- Holds a forward-looking range sensor on top of a drone's canopy.
- Datum: centre of its seat; y points aft, z up.
- The seat is a flat recess of 25.5 x 13 mm in a 2 mm thick plastic pad. It has a 5 mm lead hole in the middle and 2.5 mm screw holes at x = ±8.5.
- Sensor: 10.5 wide, 8 high and 8.1 mm deep, looking forward at z = 8.
- A window of 23 x 10.5 x 1 mm is bonded on in front, at the same height.
- No load but wind and handling. Rain must stay out of the sensor.
- 300 a year.

For 300 small boxes a year a mould would not pay, so the case is printed in PA12. It measures 24.5 x 12 x 15 mm, which leaves 0.5 mm round it in the seat for a bead of sealant.

A pocket 11 x 8.5 mm opens to the front and leaves a 1.4 mm back wall. The sensor lies against that wall, 2.5 mm behind the window. The window is bonded to the face round the pocket, on 6 mm at each side but only 1 mm above and below. The lead drops through a 5 mm hole in the bottom.

The sides are solid, 6.75 mm thick, and take two 1.8 mm holes, 6 mm deep, for 2.2 mm thread-forming screws from below. No screw shows outside. Three shallow grooves run across the top, between edges rounded to 1.5 mm.

The model, in FreeCAD:

```python
"""Sensor case."""

import FreeCAD as App
import Part
from FreeCAD import Vector

SENSOR_SIZE = (24.5, 12, 15)
SENSOR_WALL = 1.4
SENSOR_SCREWS = (-8.5, 8.5)
SENSOR_WINDOW_Z = 8
SENSOR_LEAD = 5
SENSOR_RIBS, SENSOR_GROOVE = 3, (1, 0.5, 2.5)  # wide, deep, pitch

w, d, h = SENSOR_SIZE
case = Part.makeBox(w, d, h, Vector(-w / 2, -d / 2, 0))
top_edges = [
    e for e in case.Edges
    if abs(e.CenterOfMass.z - h) < 1e-6 and abs(e.CenterOfMass.x) < 1e-6
]
case = case.makeFillet(1.5, top_edges)

wide, deep, pitch = SENSOR_GROOVE
cuts = []
for i in range(SENSOR_RIBS):
    y = (i - (SENSOR_RIBS - 1) / 2) * pitch
    cuts.append(Part.makeBox(w, wide, deep, Vector(-w / 2, y - wide / 2, h - deep)))
cuts.append(
    Part.makeBox(
        11, 2 * (d - SENSOR_WALL), 8.5,
        Vector(-11 / 2, -d / 2 - (d - SENSOR_WALL), SENSOR_WINDOW_Z - 8.5 / 2),
    )
)
cuts.append(Part.makeCylinder(SENSOR_LEAD / 2, SENSOR_WINDOW_Z))
for x in SENSOR_SCREWS:
    cuts.append(Part.makeCylinder(0.9, 6, Vector(x, 0, 0)))

for tool in cuts:
    case = case.cut(tool)

result = case.removeSplitter()
Part.show(result)
```
